Each planet in the hub's first train is a small gear and a larger wheel that turn as one. You design the small gear, including whatever carries the wheel. Three per hub make 180,000 a year.

It meshes with a 46-tooth sun, module 0.7, 25 degree pressure angle, 21 mm away. The sun's teeth are 6.8 mm long, and load yours with 913 N at full torque. The wheel beside it has 22 teeth on a width of 6 mm and a root circle of 13.65 mm; its bore will be cut to suit your shape. It passes on 4.5 N m.

Both turn on a hardened 4 m6 pin between carrier plates 13.4 mm apart, in oil. Our hobs need to run out freely at both ends of the teeth. There is no room for a gap between the two gears.

The centre distance asks for 60 teeth in all, which leaves 14 here. At 25 degrees that is above the 11 or so where undercut begins.

To let the hob run straight through, the same 14 teeth go the full 13 mm. Over the last 6 mm they are turned down from 11.2 to 9.8 mm across and become a spline for the wheel. The step between the two diameters stops the wheel, and 1.9 mm of rim is left between the spline and the wheel's roots. The carrier's plate can keep the wheel on, so no other fastening is needed.

The gear part is 7 mm wide, to cover the sun's teeth. With a form and notch factor of about 3.2, the root stress is 913 / (6.8 x 0.7) x 3.2 = 610 MPa. Case-hardened 16MnCr5 with round roots should endure about 860.

The bore is ground after hardening to 4.05 mm, which gives the pin running play, and leaves 2 mm of wall under the teeth.

CAD program (FreeCAD, mm):

```python
"""Planet 1."""

import math

import FreeCAD as App
import Part
from FreeCAD import Vector

MODULE, PRESSURE_ANGLE, BACKLASH = 0.7, 25, 0.1
PLANET_TEETH = {1: (14, 22), 2: (17, 22), 3: (14, 23)}  # small and large step
SMALL_W, LARGE_W = 7, 6  # widths of a planet's steps
PINION_SPLINE_D = {1: 9.8, 2: 10.9, 3: 9.8}
PLANET_BORE = 4.05


def polar(r, angle):
    return Vector(r * math.cos(math.radians(angle)), r * math.sin(math.radians(angle)), 0)


def gear(teeth):
    """Involute outline with round roots and a tooth on +x."""
    pitch, slope = MODULE * teeth / 2, math.radians(PRESSURE_ANGLE)
    inner, outer, root = max(pitch - MODULE, pitch * math.cos(slope)), pitch + MODULE, pitch - 1.25 * MODULE
    half = (MODULE * math.pi - BACKLASH) / (4 * pitch) + math.tan(slope) - slope

    def flank(r, side, turn):
        roll = math.acos(min(1, pitch * math.cos(slope) / r))
        return polar(r, turn + side * math.degrees(half - math.tan(roll) + roll))

    outline = []
    for k in range(teeth):
        turn = k * 360 / teeth
        outline += [
            Part.Arc(flank(inner, -1, turn), flank(pitch, -1, turn), flank(outer, -1, turn)).toShape(),
            Part.Arc(flank(outer, -1, turn), polar(outer, turn), flank(outer, 1, turn)).toShape(),
            Part.Arc(flank(outer, 1, turn), flank(pitch, 1, turn), flank(inner, 1, turn)).toShape(),
            Part.Arc(
                flank(inner, 1, turn), polar(root, turn + 180 / teeth), flank(inner, -1, turn + 360 / teeth)
            ).toShape(),
        ]
    return Part.Face(Part.Wire(outline))


stage = 1
small_teeth = PLANET_TEETH[stage][0]

# the pinion's teeth run the full length, turned down to the spline diameter above the small step
spline_turning = Part.makeCylinder(PINION_SPLINE_D[stage], LARGE_W + 1, Vector(0, 0, SMALL_W)).cut(
    Part.makeCylinder(PINION_SPLINE_D[stage] / 2, LARGE_W + 1, Vector(0, 0, SMALL_W))
)
# half a tooth round, so that the seam lies in a gap
spline_turning.rotate(Vector(0, 0, 0), Vector(0, 0, 1), 180 / small_teeth)

planet = (
    gear(small_teeth)
    .extrude(Vector(0, 0, SMALL_W + LARGE_W))
    .cut(spline_turning)
    .cut(Part.makeCylinder(PLANET_BORE / 2, SMALL_W + LARGE_W + 2, Vector(0, 0, -1)))
)

result = planet
Part.show(result)
```
